- The housing at a spraying drone's nose that joins a scanning radar, a lamp and a camera to the aircraft.
- Datum: centre of the radome's joint face. x points into the radome, y backward, z up.
- Radome flange: 104 (y) x 106 (z) mm, corner radius 20, on a foam gasket, with M3 screws at y, z = ±41.5.
- Radar drive: 48 mm across, 50 long, on the x axis. Its flat back sits at x = -61, with four M3 threads at y, z = ±14.
- Lamp and camera: bodies threaded M22 x 1, 14 mm long, facing forward from a plane at y = -53, at x = -29, z = 16 and -24.
- Carrying plate: flat, at y = 53, M4 screws at x = -14 and -46, z = ±22. The cable passes it at x = -30, z = 0, and enters the box through a rubber grommet made for a 10 mm hole.
- The units weigh 0.43 kg, give off 7 W and see up to 2 g.
- Rain, spray, daily washing.
- 5,000 a year.

Three units must be held true on one sealed box, and 7 W has to get out of it. A die casting in A380 gives the seats, the threads and the heat path in one piece; it is painted against spray.

The box is 64 mm deep with 3 mm walls and 1 degree of draft toward its back. The radar drive bolts to the inside of the back wall, so its heat goes straight into nine fins, 10 mm high, on the outside. They stand 7 mm apart, and the rows at z = ±14 are left out to make room for the drive's screws.

Drafted walls are no seat for a camera or a bracket. Flat pads therefore stand at y = -53 and y = 53, formed by two slides in the die. They thicken the wall to between 4 and 5 mm, which gives the M22 x 1 threads at least four turns. Metal left in the four corners takes the radome's screws.

The four 3.4 mm holes for the drive's screws and the M4 and M22 threads go right through the box's walls, and dry screws and threads would let wash water in. So would the grommet alone, since the cable is a bundle of wires in an open braid. At assembly, silicone sealant therefore goes under the heads of the drive's screws, onto the M4 and M22 threads, under the grommet's rim, and into the grommet, round and between the wires. It is a neutral-cure grade, because the common kind gives off acetic acid, which attacks copper and aluminium. None goes between the drive and the back wall, where it would hinder the heat. Whoever changes a unit later seals it afresh.

CAD program (build123d, mm):

```python
"""Sensor head."""

import math
from functools import cache
from build123d import *

PITCH = {3: 0.5, 4: 0.7, 5: 0.8, 6: 1, 8: 1.25, 10: 1.5, 16: 1.5, 22: 1}
TAP_DRILL = {3: 2.5, 4: 3.3, 5: 4.2, 6: 5, 8: 6.8, 10: 8.5, 22: 21}
CLEAR = {3: 3.4, 4: 4.5, 5: 5.5, 6: 6.6, 8: 8.4}
DRAFT = 1
HEAD_SIZE = 106
HEAD_DEEP = 64
DRUM_SCREW, SCANNER_SCREW = 41.5, 14
EYE_X, EYE_Z, EYE_D, EYE_DIMPLES = -29, (16, -24), 22, (13, 9)
BRACKET_HEAD_SCREWS = [(x, z) for x in (-14, -46) for z in (-22, 22)]
ADD = Mode.ADD
CUT = Mode.SUBTRACT
TOP, SIDE, FRONT = Plane.XY, Plane.YZ, Plane.XZ  # their normals are +z, +x and -y
PX = (1, 0, 0)
NX = (-1, 0, 0)
PY = (0, 1, 0)
NY = (0, -1, 0)
UP = (0, 0, 1)


def sin(angle):
    return math.sin(math.radians(angle))


def cos(angle):
    return math.cos(math.radians(angle))


def tan(angle):
    return math.tan(math.radians(angle))


def four(x, y):
    return [(x, y), (-x, y), (-x, -y), (x, -y)]


def span(x0, x1, y0, y1, r=0):
    """The corners of a rectangle. A corner is (x, y) or (x, y, radius)."""
    return [(x0, y0, r), (x1, y0, r), (x1, y1, r), (x0, y1, r)]


def rect(width, height, r=0, x=0, y=0):
    return span(x - width / 2, x + width / 2, y - height / 2, y + height / 2, r)


def swung(corners, angle):
    return [(p[0] * cos(angle) - p[1] * sin(angle), p[0] * sin(angle) + p[1] * cos(angle), *p[2:]) for p in corners]


def inset(corners, by):
    """The same outline with every side moved inward."""
    points = [Vector(p[0], p[1]) for p in corners]
    turn = math.copysign(1, sum(a.cross(b).Z for a, b in zip(points, points[1:] + points[:1])))
    moved = []
    for k, corner in enumerate(corners):
        a, b = (points[k] - points[k - 1]).normalized(), (points[(k + 1) % len(points)] - points[k]).normalized()
        p = points[k] + Vector(-a.Y - b.Y, a.X + b.X) * (turn * by / (1 + a.dot(b)))
        r = corner[2] if len(corner) > 2 else 0
        moved.append((p.X, p.Y, max(r - by * math.copysign(1, turn * a.cross(b).Z), 0.3) if r else 0))
    return moved


def outline(corners, on=TOP):
    """A sketch of straight sides and rounded corners."""
    with BuildSketch(on) as sketch:
        Polygon(*[p[:2] for p in corners], align=None)
        for radius in sorted({p[2] for p in corners if len(p) > 2 and p[2]}):
            spots = [p[:2] for p in corners if p[2:] == (radius,)]
            fillet([v for v in sketch.vertices() if min(math.dist(s, (v.X, v.Y)) for s in spots) < 0.001], radius)
    return sketch.sketch


def pad(corners, start, end, draft=0, on=TOP, mode=ADD):
    """Extrudes an outline between two heights over a plane; with draft it narrows toward the end."""
    if not draft:
        return extrude(outline(corners, on.offset(start)), end - start, dir=on.z_dir, mode=mode)
    narrow = inset(corners, abs(end - start) * tan(draft))
    return loft([outline(corners, on.offset(start)), outline(narrow, on.offset(end))], ruled=True, mode=mode)


def turned(profile, at=(0, 0, 0), way=UP, mode=ADD):
    """Revolves a profile of (radius, height) about an axis."""
    across = Plane(at, z_dir=way)
    return revolve(outline(profile, Plane(at, across.x_dir, -across.y_dir)), Axis(at, way), mode=mode)


def peg(at, way, d, length, draft=0, mode=ADD):
    """A round boss, pin or cored hole."""
    return turned([(0, 0), (d / 2, 0), (d / 2 - length * tan(draft), length), (0, length)], at, way, mode)


def hole(at, along, d, depth, **more):
    """A drilled hole, at its full diameter to that depth."""
    return {"at": tuple(at), "along": tuple(along), "d": d, "depth": depth, **more}


def tapped(at, along, size, depth):
    return hole(at, along, TAP_DRILL[size], depth + 3 * PITCH[size], tap=size, tap_depth=depth, pitch=PITCH[size])


def drill(holes):
    """Cuts a list of holes, each with its drill point, thread and countersink."""
    tools = []
    for h in holes:
        r, depth = h.get("ream", h["d"]) / 2, h["depth"]
        mouth = [(h["tap"] / 2, 0), (h["tap"] / 2, h["tap_depth"]), (r, h["tap_depth"])] if "tap" in h else [(r, 0)]
        if "countersink" in h:
            mouth[:1] = [(h["countersink"] / 2, 0), (mouth[0][0], h["countersink"] / 2 - mouth[0][0])]
        side = Wire.make_polygon([(x, 0, z) for x, z in [(0, 0), *mouth, (r, depth), (0, depth + r / tan(59))]])
        tools.append(Plane(h["at"], z_dir=h["along"]) * Solid.revolve(Face(side), 360, Axis.Z))
    if tools:
        add(tools, mode=CUT)


def repeated(corners, start, end, draft, places, on=TOP, mode=ADD):
    """A pattern of fins, ribs or slots."""
    with BuildPart(mode=Mode.PRIVATE) as one:
        pad(corners, start, end, draft, on)
    add([Pos(at) * one.part for at in places], mode=mode)


LEAD_HOLE = 10
HEAD_SECTION = rect(HEAD_SIZE - 2, HEAD_SIZE, 20)
HEAD_WALL = 3
HEAD_FRONT = HEAD_SIZE / 2
HEAD_LEAD = (-30, HEAD_FRONT, 0)
SENSOR_HEAD_HOLES = [  # all but the radome's threads go through the wall, and are sealed with silicone at assembly
    *(tapped((0, y, z), NX, 3, 7) for y, z in four(DRUM_SCREW, DRUM_SCREW)),
    *(hole((-HEAD_DEEP, y, z), PX, CLEAR[3], 5) for y, z in four(SCANNER_SCREW, SCANNER_SCREW)),
    *(tapped((x, HEAD_FRONT, z), NY, 4, 8) for x, z in BRACKET_HEAD_SCREWS),
    *(tapped((EYE_X, -HEAD_FRONT, z), PY, EYE_D, 9) for z in EYE_Z),
    hole(HEAD_LEAD, NY, LEAD_HOLE, 8)]


@cache
def make_sensor_head(blank=False):
    """The finned housing of lamp, camera and scanner drive; x = 0 is the radome's seat."""
    with BuildPart() as head:
        pad(HEAD_SECTION, 0, -HEAD_DEEP, DRAFT, SIDE)
        fillet(head.faces().sort_by(Axis.X)[0].edges(), 4)
        repeated(rect(80, 2.6, 1), 1 - HEAD_DEEP, -HEAD_DEEP - 10, 2, [(0, 0, SCANNER_SCREW / 2 * k) for k in range(-5, 6) if abs(k) != 2], SIDE)
        for z in EYE_Z:
            pad(rect(44, 30, 5, EYE_X, z), HEAD_FRONT - 6, HEAD_FRONT, 5, FRONT)
        for x, z in four(*EYE_DIMPLES):
            peg((EYE_X + x, -HEAD_FRONT, sum(EYE_Z) / 2 + z), PY, 4.5, 1.2, 10, CUT)
        pad(span(-54, -6, -30, 30, 4), 4 - HEAD_FRONT, -HEAD_FRONT, 5, FRONT)  # the bracket's seat
        with BuildPart(mode=CUT):
            pad(inset(HEAD_SECTION, HEAD_WALL), 0, HEAD_WALL - HEAD_DEEP, DRAFT, SIDE)
            for angle in range(45, 360, 90):
                pad(swung(span(DRUM_SCREW / cos(45) - 3.2, 70, -3.2, 3.2, 3), angle), 0, -HEAD_DEEP, -DRAFT / 2, SIDE, CUT)
        if not blank:
            drill(SENSOR_HEAD_HOLES)
    return head.part


result = make_sensor_head()
```
